A small driver board sits in an open metal tray above a drone's camera. Design what closes the tray and keeps the board from shaking.

Heights are from the tray's underside. The tray is 40.4 mm square outside and its rim is at 9 mm. The board, 35 × 35 × 1 mm, rests on two tapped M2 posts with its underside at 4.5 mm. They stand at (−14.5, −14.5) and (14.5, 14.5) from the centre. A flat ribbon, about 4 mm wide, leaves upward at y −12.

The tray hangs on soft dampers from the mount above. Over the tray the mount's lowest point is at 11.8 mm, and 1 mm must stay free for movement. To take the camera off, a tab of the mount is pressed down over the middle of the tray's front edge, at y 20. Its underside there lets go at 10.7 mm and goes on to 10.5 mm. There is no outside load, only vibration from the rotors, and dust. 20,000 a year.

The brief wants two jobs done, closing and clamping, and one moulding can do both with two screws. PC-ABS insulates, which matters this close to a live board.

The plate is 40 mm square and 1.2 mm thick. Two round wells reach down from it to the board's top face at 5.5 mm. Each screw passes through its well and the board into the post, so the board is clamped exactly where it is supported.

The plate stands 0.2 mm clear of the tray's rim. If it touched there first, the wells could stay short of the board and let it rattle. The small gap lets a little dust in, which I accept.

The screw heads sit inside the wells, below the surface. The top is therefore flat at 10.4 mm, which leaves 1.4 mm to the mount. The pressed tab comes within 0.1 mm of the plate's front edge. If it touches, no harm is done, as it has let go 0.3 mm above the plate. A slot of 9 × 4 mm at y −12 passes the ribbon with room to flex. About 31 mm² of it stays open, as much as the whole gap at the rim, so dust gets in here too. I accept that as well, because a tight slot would chafe the ribbon.

The model, in build123d:

```python
"""Gimbal cover. Its two wells press the driver board onto the base."""

import math
from build123d import *

DRAFT = 1
M2_CLEAR = 2.4
GBASE = (40, 40, 9)
GBOARD_Z, GBOARD, GBOARD_HOLES = 4.5, (35, 35, 1), [(-14.5, -14.5), (14.5, 14.5)]
CONTACT_Y = -9


def tan(degrees):
    return math.tan(math.radians(degrees))


def post(d, z0, z1, at=(0, 0), draft=0.0):
    """A round post or hole, d across at z0, which narrows toward z1 by its draft."""
    plane, h = Plane((*at, z0), x_dir=(1, 0, 0), z_dir=(0, 0, z1 - z0)), abs(z1 - z0)
    return Solid.make_cone(d / 2, d / 2 - h * tan(draft), h, plane) if draft else Solid.make_cylinder(d / 2, h, plane)


w, length, h = GBASE
board_top, top = GBOARD_Z + GBOARD[2], h + 1.4
with BuildPart() as part:
    with BuildSketch(Plane.XY.offset(h + 0.2)):
        RectangleRounded(w, length, 5.8)
        with Locations((0, CONTACT_Y - 3)):
            SlotOverall(9, 4, mode=Mode.SUBTRACT)
    extrude(amount=1.2)
    add([post(6.4, board_top, top, p, -DRAFT) for p in GBOARD_HOLES])
    add([post(d, z, top, p, -DRAFT) for p in GBOARD_HOLES for d, z in ((4.3, board_top + 1.4), (M2_CLEAR, board_top))], mode=Mode.SUBTRACT)

result = part.part
```
